- Holds antennas on the arm tube of a drone: at each place one points up and another points down.
- The tube is 40 mm outside with a 1.5 mm wall. A 10 mm upright hole passes through both walls.
- Each antenna has a flat base up to 36 mm across, with two M3 threads 20 mm apart along the tube. From the base's middle a lead boot, 9.7 mm across, reaches 23 mm down; it must end inside the tube, no nearer to the tube's axis than 12 mm, where cables run.
- Antenna weight: 45 g above, 22 g below. Rotor vibration at 35 to 63 Hz; landings at 3 g.
- Two such places on each drone, 3,000 drones a year.
- Sun, rain and spray.

Up and down ask for the same thing, so one moulding serves as both halves: two of them face each other round the tube and share two M4 bolts, 28 mm either side of its axis. That makes 12,000 a year from one tool. The loads are tiny, and glass-filled nylon needs no coating against the spray.

Each half is a 44 mm long saddle, 2.5 mm thick, with 3 mm flanges. It stops 0.5 mm short of the tube's middle, so the bolts close on the tube and not on each other.

A hollow round boss lifts the antenna's seat to 36 mm from the tube's axis. The 23 mm lead boot then ends 13 mm from the axis: inside the tube, clear of the cables. It passes a 10 mm hole in the seat and the tube's own hole, which also keeps the clamp from turning. The M3 screws go in from inside the boss before the clamp meets the tube.

CAD program (build123d, mm):

```python
"""Mast clamp."""

import math
from build123d import *

def both(*points):
    """The points and their mirror images in the first coordinate."""
    return [(s * p[0], *p[1:]) for p in points for s in ((1, -1) if p[0] else (1,))]


def slope(angle):
    return math.tan(math.radians(angle))


ARM_D = 40
CAST_DRAFT = 2
CLEAR = {2.9: 3.3, 3: 3.4, 4: 4.5, 4.2: 4.6, 5: 5.5, 6: 6.6}  # clearance hole of each screw
CLAMP_BOLT = 26
CLAMP_GAP = 0.5
SADDLE = 2.5
CLAMP_FLANGE = 3.5
MAST_LONG = 44
MAST_BOSS_D = 38
MAST_SEAT = 36
MAST_LEAD_D = 10
MAST_BOLTS, MAST_SCREWS = [(0, 28), (0, -28)], both((10, 0))
CUT, KEEP = Mode.SUBTRACT, Mode.INTERSECT
SIDE = Plane.YZ
MIDDLE = [(0, 0)]


def outline(points, radius=0, inset=0, symmetric=False):
    if symmetric:
        points = [*points, *((-x, y) for x, y in reversed(points) if x)]
    if sum(a[0] * b[1] - b[0] * a[1] for a, b in zip(points, [*points[1:], points[0]])) < 0:
        points = points[::-1]
    with BuildSketch() as sketch:
        Polygon(*points, align=None)
        if inset:
            offset(amount=-inset, kind=Kind.INTERSECTION)
        if radius:
            fillet(sketch.vertices(), radius)
    return sketch.sketch


def oblong(x0, x1, y0, y1, radius=0):
    return outline([(x0, y0), (x1, y0), (x1, y1), (x0, y1)], radius)


def slab(x0, x1, y0, y1, z0, z1, mode=Mode.ADD):
    with Locations(((x0 + x1) / 2, (y0 + y1) / 2, (z0 + z1) / 2)):
        Box(abs(x1 - x0), abs(y1 - y0), abs(z1 - z0), mode=mode)


def pins(points, d, z0, z1, draft=0, mode=Mode.ADD, on=Plane.XY):
    """Round posts, d across at z0, that narrow by the draft toward z1."""
    high = abs(z1 - z0)
    with Locations([on.location * Pos(x, y, (z0 + z1) / 2) * Rot(180 * (z1 < z0), 0, 0) for x, y in points]):
        if draft:
            Cone(d / 2, d / 2 - high * slope(draft), high, mode=mode)
        else:
            Cylinder(d / 2, high, mode=mode)


def holes(points, d, z0, z1, draft=0, on=Plane.XY):
    pins(points, d, z0, z1, draft, CUT, on)


def prism(sketch, z0, z1, draft=0, mode=Mode.ADD, on=Plane.XY):
    """The sketch at z0, extruded to z1, narrowing by the draft."""
    with BuildPart() as tool:
        extrude(sketch, abs(z1 - z0), dir=(0, 0, 1), taper=draft)
        if z1 < z0:
            mirror(about=Plane.XY, mode=Mode.REPLACE)
    add(tool.part.moved(on.location * Pos(0, 0, z0)), mode=mode)


def saddle(length, middle=0, half=CLAMP_BOLT + 6):
    """Adds a flanged half sleeve over the arm, not yet bored."""
    with BuildPart() as sleeve:
        pins(MIDDLE, ARM_D + 2 * SADDLE, -length, length, on=SIDE)
        slab(-length, length, -half, half, 0, CLAMP_FLANGE)
        prism(oblong(-length / 2, length / 2, -half, half, 6), CLAMP_GAP, ARM_D, CAST_DRAFT, KEEP)
    add(sleeve.part.moved(Pos(middle, 0, 0)))


with BuildPart() as clamp:
    saddle(MAST_LONG, half=MAST_BOLTS[0][1] + 6)
    pins(MIDDLE, MAST_BOSS_D, CLAMP_GAP, MAST_SEAT, 2)
    holes(MIDDLE, ARM_D, -MAST_LONG, MAST_LONG, on=SIDE)
    holes(MIDDLE, MAST_BOSS_D - 2 * SADDLE, 0, MAST_SEAT - SADDLE, 2)
    holes(MAST_BOLTS, CLEAR[4], 0, CLAMP_FLANGE)
    holes(MAST_SCREWS, CLEAR[3], 0, MAST_SEAT)
    holes(MIDDLE, MAST_LEAD_D, 0, MAST_SEAT)

result = clamp.part
```
